This base, wiped with ethanol, carries a benchtop extractor of up to 40 kg. x (mm) runs from the centre, y back from the shut door's face.

From above come M4 screws for the deck bars (±35, ±180; 41) and (±205; 69.5, 155.5), chamber (±70, ±225; 176), posts (±264; 40, 62), sill (±72; 31), hinges (±177.5, ±202.5; 27) and earth (-240; 362). From below, M5 screws hold uprights (±100; 272, 307) and M4 the cover (±265; 95, 225, 355).

Feet, 25 across and 12 high, take M5 at (±228; 55, 345); the underside stands 10 above the bench. Three heaters, centred on (0, ±135; 93), each need M5 at ±27 both ways and a 6 mm pin 14 to the right. The sill's air slots, 5 wide, lie at y 31: 67 long at x ±130, 93 at 0.

Room: x ±280, y 20.7 (door's heel) to 384. 300 a year.

Uprights, deck bars and chamber all stand on this part, so they should share one flat face. I mill it from 10 mm aluminium 6061-T6 and powder-coat it; a casting tool is hard to repay at 300 a year. The threads and the 6 mm pin holes are masked, and so is a spot 12 mm across round the top of the earth hole, as the coat would insulate the plate from its earth wire.

The plate is 544 x 355 mm. With 392 N spread over the 456 mm between the feet, it sags about 5 x 392 x 456³ / (384 x 69,000 x 29,600) = 0.24 mm. Ten millimetres also gives the heaters' M5 threads a length of two diameters, and leaves 8 mm for the feet's, so no nuts are needed underneath.

The front edge at y 21 clears the door's heel by 0.3 mm. Each foot sits in a recess 26 mm across and 2 mm deep, which turns its 12 mm height into the 10 mm asked for.

The holes for uprights and cover are 5.5 mm. That leaves the cover's M4 screws 0.75 mm a side, to take up errors in a folded sheet. The heaters' stop pins press into 6 mm holes.

CAD program (OpenSCAD, mm):

```openscad
// Base.

$fn = 96;
eps = 0.01;

SIDES = [-1, 1];
CLEAR_5 = 5.5;
PIN_D = 6;
FOOT_H = 12;
FOOT_SEAT_D = 26;
BASE_Z = 10;
BASE_T = 10;
BASE_HALF = 272;
BASE_FRONT = 21;
BASE_REAR = 376;
FEET = [for (s = SIDES, y = [55, 345]) [s * 228, y]];
COVER_SCREWS = [for (s = SIDES, y = [95, 225, 355]) [s * 265, y]];
AIR_SLOTS = [[-130, 62], [0, 88], [130, 62]];
AIR_SLOT_Y = 31;
DOOR_T = 9;
HINGE_X = 190;
HINGE_R = 5.5;
HINGE_HOLES = 12.5;
HINGE_Y = DOOR_T + HINGE_R;
HINGE_SCREW_X = [for (s = SIDES, t = SIDES) s * HINGE_X + t * HINGE_HOLES];
SILL_SCREWS = [for (s = SIDES) [s * 72, AIR_SLOT_Y]];
SILL_HINGE_SCREWS = [for (x = HINGE_SCREW_X) [x, HINGE_Y + HINGE_HOLES]];
WALL_Y = 164;
LINER_SCREWS = [for (x = [-225, -70, 70, 225]) [x, WALL_Y + 12]];
POST_FOOT_SCREWS = [[264, 40], [264, 62]];
NEST_PITCH = 135;
NEST_Y = 93;
NESTS = [for (k = [-1, 0, 1]) k * NEST_PITCH];
BAR_T = 10;
DECK_HALF = 212;
DECK_FRONT = 34;
DECK_LIP = 2;
BAR_X = DECK_HALF - DECK_LIP - BAR_T / 2;
BAR_Y = DECK_FRONT + DECK_LIP + BAR_T / 2;
SIDE_BAR_L = 116;
SIDE_BAR_Y = BAR_Y + (BAR_T + SIDE_BAR_L) / 2 + 0.5;
FRONT_BAR_HOLES = [-180, -35, 35, 180];
SIDE_BAR_HOLES = [-35, 51];
DECK_SCREWS = concat(
    [for (x = FRONT_BAR_HOLES) [x, BAR_Y]],
    [for (s = SIDES, y = SIDE_BAR_HOLES) [s * BAR_X, SIDE_BAR_Y + y]]
);
CARRIER_POSTS = [for (s = SIDES, t = SIDES) [s * 27, t * 27]];
CARRIER_STOP = [14, 0];
RAIL_H = 13;
HEAD_Y = 219;
PLATE_T = 10;
PORTAL_Y = HEAD_Y + PLATE_T + RAIL_H;
UPRIGHT_X = 100;
UPRIGHT_Y = PORTAL_Y + PLATE_T;
UPRIGHT_FEET = [20, 55];
BASE_EARTH_AT = [-240, 362];

nests = [for (x = NESTS) [x, NEST_Y]];
post_feet = [for (s = SIDES, p = POST_FOOT_SCREWS) [s * p[0], p[1]]];

function around(centres, pattern) = [for (c = centres, p = pattern) c + p];

// Holes from the underside up to depth.
module holes(points, d, depth) {
    for (p = points)
        translate([p[0], p[1], -eps])
            cylinder(d = d, h = depth + eps);
}

module through_holes(points, d) {
    holes(points, d, BASE_T + eps);
}

// A rounded rectangle, from edge to edge.
module panel(xs, ys, r) {
    offset(r = r)
        translate([xs[0] + r, ys[0] + r])
            square([xs[1] - xs[0] - 2 * r, ys[1] - ys[0] - 2 * r]);
}

// A round-ended slot, from centre to centre.
module slot(a, b, width) {
    hull()
        for (p = [a, b])
            translate(p) circle(d = width);
}

// The chamber's air inlets; the deck above shades them from the chamber's UV lamp.
module air_slots() {
    for (a = AIR_SLOTS)
        slot([a[0] - a[1] / 2, AIR_SLOT_Y], [a[0] + a[1] / 2, AIR_SLOT_Y], 5);
}

module base() {
    difference() {
        linear_extrude(height = BASE_T)
            difference() {
                panel([-BASE_HALF, BASE_HALF], [BASE_FRONT, BASE_REAR], 5);
                air_slots();
            }
        through_holes(concat(FEET, around(nests, CARRIER_POSTS)), 5);
        holes(FEET, FOOT_SEAT_D, FOOT_H - BASE_Z);
        through_holes(concat(DECK_SCREWS, LINER_SCREWS, post_feet, SILL_SCREWS,
                             SILL_HINGE_SCREWS, [BASE_EARTH_AT]), 4);
        through_holes(COVER_SCREWS, CLEAR_5);
        through_holes([for (s = SIDES, y = UPRIGHT_FEET) [s * UPRIGHT_X, UPRIGHT_Y + y]], CLEAR_5);
        through_holes(around(nests, [CARRIER_STOP]), PIN_D);
    }
}

base();
```
